Two M3 screws, 18 mm apart and tightened to 0.5 N m, clamp a switch bracket onto an aluminium rail, and this part is what they pull against from inside. The rail's channel is 5.8 mm wide and 2.2 mm high under lips that leave a 4 mm mouth; the part is pushed in from the rail's end and along to its place, and must not turn with the screws, whose tips end 0.5 mm above the channel's floor. A plant fitter must be able to loosen the switch and shift it without losing anything, and 6,000 are used a year.

Two loose square nuts would each have to be lined up under a screw. One bar with both threads needs only one push and keeps the spacing itself.

It is blanked from 1.8 mm C45 strip, drilled and tapped in a jig, tumbled and zinc plated. The steel gives 3.6 turns of M3 thread in that thickness, of which the screws fill 3.4 at most, as their tips end 0.1 mm short of the clamped bar's underside, and the bar still has 0.4 mm of height to spare in the channel.

At 5.5 mm wide and 28 long it has 0.3 mm of side play and cannot turn. Each end narrows to a 3 mm nose over 2 mm, so either end leads in. At 0.5 N m each screw pulls with about 0.5 / (0.2 × 0.003) = 830 N. The bar is too thin to spread the two loads along its whole length: each bears on some 6 mm of both lips round its screw, little more than under a square nut. The lips' edges and the channel's corners are rounded 0.3 mm, which leaves a flat 0.3 mm wide under each lip, so the pressure is about 830 / (2 × 6 × 0.3) = 230 MPa, against a yield of some 215 MPa for the rail's 6063-T6. A faint mark under each screw is to be expected; once the screws are loosened, the bar drops clear of it and still slides.

The model, in CadQuery:

```python
"""Rail nut. One bar for both rail screws: the rail clocks it, and either nose leads it in."""

import cadquery as cq

M3_D = 3
RAIL_SCREW_PITCH = 18
NUT_L, NUT_W, NUT_T, NUT_NOSE_L, NUT_NOSE_W, NUT_R = 28, 5.5, 1.8, 2, 3, 0.8


def rail_nut_outline():
    half = [(NUT_W / 2, NUT_NOSE_L - NUT_L / 2), (NUT_W / 2, NUT_L / 2 - NUT_NOSE_L), (NUT_NOSE_W / 2, NUT_L / 2), (-NUT_NOSE_W / 2, NUT_L / 2)]
    return half + [(-x, -y) for x, y in half]


nut = (
    cq.Workplane("XY")
    .polyline(rail_nut_outline())
    .close()
    .extrude(NUT_T)
    .edges("|Z")
    .fillet(NUT_R)
    .faces(">Z")
    .workplane(origin=(0, 0, NUT_T))
    .pushPoints([(0, -RAIL_SCREW_PITCH / 2), (0, RAIL_SCREW_PITCH / 2)])
    .hole(M3_D)
)

result = nut
```
